The stub shaft of a driven truck wheel is held endwise in its hub by a shoulder on one side and this ring on the other.

The ring sits in a groove cut across the shaft's spline. The groove is 1.6 mm wide with a 36 mm floor, and the teeth are 38.1 mm across. The hub's thrust face presses on the ring from 38.4 mm diameter outward. Around the ring there is a space 56 mm in diameter.

The load is the shaft's own weight in shocks: 16 kg at 5 g, about 0.8 kN. Mechanics take the ring off over the end of the spline whenever the shaft comes out of the hub, using ordinary circlip pliers, and put it back. We make 20,000 shafts a year, with one ring on each.

An open ring of spring steel, blanked from hard strip and tumbled, can be spread over the teeth and closes again by itself.

It is 1.5 mm thick in the 1.6 mm groove. The bore is 35.9 mm, 0.1 mm tight on the groove's floor, so the ring doesn't rattle. The outside is 40 mm, which leaves a band 0.8 mm wide under the hub's thrust face. That is enough for 0.8 kN.

The band is only about 2 mm wide, so that it can open by 2.2 mm to pass the teeth. Evenly bent, it would strain by 2.05 × (1/37.95 − 1/40.15) = 0.3%. But the pliers pull at the eyes, and a band of one width then bends most opposite the gap: their pull has a lever of 40 mm there, against 24 mm on average along the band. The strain there is 0.3% × 40/24 = 0.5%, or about 1000 MPa, which hard spring steel takes.

The ends widen into eyes of 7.5 mm with 2.5 mm holes for the pliers. They stand 3 mm apart, and fillets ease the band into them. The eyes reach a 51 mm circle, inside the space given.

The part in FreeCAD (millimetres):

```python
"""Retaining ring."""

import math

import FreeCAD as App
import Part
from FreeCAD import Vector

RING_GROOVE_D = 36
RING_D, RING_T, RING_BORE = 40, 1.5, RING_GROOVE_D - 0.1  # a flat ring, tight on the floor of its groove
LUG_D, LUG_ANGLE, LUG_HOLE, LUG_FILLET = 7.5, 14, 2.5, 1.5  # eyes for pliers: it comes off to let the stub through the hub
LUG_R = (RING_BORE + LUG_D) / 2  # the eyes touch the bore from outside


def polar(r, angle):
    return Vector(r * math.cos(math.radians(angle)), r * math.sin(math.radians(angle)), 0)


def below(point):
    return Vector(point.x, -point.y, 0)


# the fillet between an eye and the rim touches both circles from outside
to_rim, to_lug = (RING_D / 2 + LUG_FILLET), (LUG_D / 2 + LUG_FILLET)
fillet_angle = LUG_ANGLE + math.degrees(
    math.acos((to_rim**2 + LUG_R**2 - to_lug**2) / (2 * to_rim * LUG_R))
)
lug = polar(LUG_R, LUG_ANGLE)
fillet_centre = polar(to_rim, fillet_angle)

bore_end = polar(RING_BORE / 2, LUG_ANGLE)
lug_top = polar(LUG_R + LUG_D / 2, LUG_ANGLE)
lug_end = lug + (fillet_centre - lug) * (LUG_D / 2 / to_lug)
rim_end = polar(RING_D / 2, fillet_angle)
fillet_mid = fillet_centre + (lug_end + rim_end - fillet_centre * 2).normalize() * LUG_FILLET

arcs = [
    Part.Arc(bore_end, Vector(-RING_BORE / 2, 0, 0), below(bore_end)),
    Part.Arc(below(bore_end), below(lug_top), below(lug_end)),
    Part.Arc(below(lug_end), below(fillet_mid), below(rim_end)),
    Part.Arc(below(rim_end), Vector(-RING_D / 2, 0, 0), rim_end),
    Part.Arc(rim_end, fillet_mid, lug_end),
    Part.Arc(lug_end, lug_top, bore_end),
]
ring = Part.Face(Part.Wire([arc.toShape() for arc in arcs])).extrude(Vector(0, 0, RING_T))
holes = [Part.makeCylinder(LUG_HOLE / 2, RING_T, centre) for centre in (lug, below(lug))]

result = ring.cut(holes)
Part.show(result)
```
